Job: lift for a multirotor, turning clockwise as seen from above. Some hang below their motor and are clamped from underneath, others stand above theirs, but all must push the aircraft up.

Neighbours:
- a 5 mm stud centres the propeller
- it is clamped between a 14 mm seat and a 13 mm washer
- the stud and its nut allow a hub 6 to 8 mm high
- there is room to sweep 280 mm

Duty:
- 8 N of thrust at 8,900 rpm
- no more than 0.16 N m of torque
- smooth running, as a camera hangs from the same frame
- outdoor use, with knocks from grass and handling

Quantity: 600 a year.

Thrust at a given speed grows with the fourth power of diameter. A 230 mm propeller should give the 8 N; the same shape at 200 mm would give only 8 x (200/230)⁴ = 4.6 N. Blade angles fall from 24.5° at 36 mm radius to 9.5° at the tip, which holds the pitch near 120 mm over the outer blade.

The section is a round-nosed aerofoil, about 12 % thick over most of the blade, with a 0.3 mm trailing edge that the mould can still fill. Thickness grows from 1.1 mm at the tip to 3.2 mm near the hub, where bending is greatest.

The hub is 13 mm across and 7.5 mm high, the same above and below its middle, so it can be clamped from either side. It tapers 0.1 mm each way from the parting line for release.

Glass-filled nylon is stiff and takes knocks. The bore is reamed to 5.02 mm after moulding, and each propeller is balanced by sanding its heavier blade.

CAD program (CadQuery, mm):

```python
"""Propeller CW."""

import math
import cadquery as cq

PROP_HUB_D = 13
PROP_HUB_H = 7.5
PROP_D = 230
PROP_BORE = 5.02
TRAILING_EDGE = 0.3  # of a round-nosed section that is 12 % thick over the working span
FOIL = ((0.98, 0.28), (0.9, 0.59), (0.7, 0.89), (0.4, 1), (0, 0.92), (-0.5, 0.63), (-0.8, 0.32), (-1, 0))  # from the round nose back: place on the chord, share of the thickness
BLADE = (  # radius, width in plan, blade angle, thickness, camber, rise
    (4.5, 7.5, 18, 4.4, 0, 0), (14, 8.5, 23, 3.2, 0.2, 0.1), (24, 13, 28, 2.9, 0.5, 0.3), (36, 19, 24.5, 2.8, 0.8, 0.4),
    (50, 21.5, 19.5, 2.7, 0.9, 0.4), (65, 21, 16, 2.5, 0.9, 0.3), (80, 18.5, 13.5, 2.2, 0.8, 0.2), (94, 14.5, 11.5, 1.9, 0.6, 0.1),
    (106, 9.5, 10, 1.5, 0.3, 0), (PROP_D / 2, 3.5, 9.5, 1.1, 0.1, 0))


def camber_line(row, u, hand):
    """(y, z) of the blade's middle surface; u runs from -1 at the trailing edge to 1 at the leading edge."""
    r, width, angle, thick, camber, rise = row
    return hand * u * width / 2, rise + u * width / 2 * math.tan(math.radians(angle)) + camber * (0.5 - u * u)


def blade_section(row, hand):
    """An aerofoil: one curve from the trailing edge over the back, round the nose and home along the face."""
    back, face = [], []
    for u, share in FOIL:
        y, z = camber_line(row, u, hand)
        half = (share * row[3] + (1 - share) * TRAILING_EDGE * (1 - u) / 2) / 2
        back.append((y, z + half))
        face.append((y, z - half))
    steps = [math.sqrt(1 - u) for u, share in FOIL]
    return (
        cq.Workplane("YZ", origin=(row[0], 0, 0))
        .spline(
            [*reversed(back), camber_line(row, 1, hand), *face],
            parameters=[*(-s for s in reversed(steps)), 0, *steps],
        )
        .close()
        .val()
    )


hand = -1

blade = cq.Workplane(obj=cq.Solid.makeLoft([blade_section(row, hand) for row in BLADE]))
hub = (
    cq.Workplane("XZ")
    .polyline([
        (PROP_BORE / 2, -PROP_HUB_H / 2),
        (PROP_HUB_D / 2 - 0.1, -PROP_HUB_H / 2),
        (PROP_HUB_D / 2, 0),
        (PROP_HUB_D / 2 - 0.1, PROP_HUB_H / 2),
        (PROP_BORE / 2, PROP_HUB_H / 2),
    ])
    .close()
    .revolve(360, (0, 0, 0), (0, 1, 0))
)

result = hub.union(blade).union(blade.rotate((0, 0, 0), (0, 0, 1), 180))
```
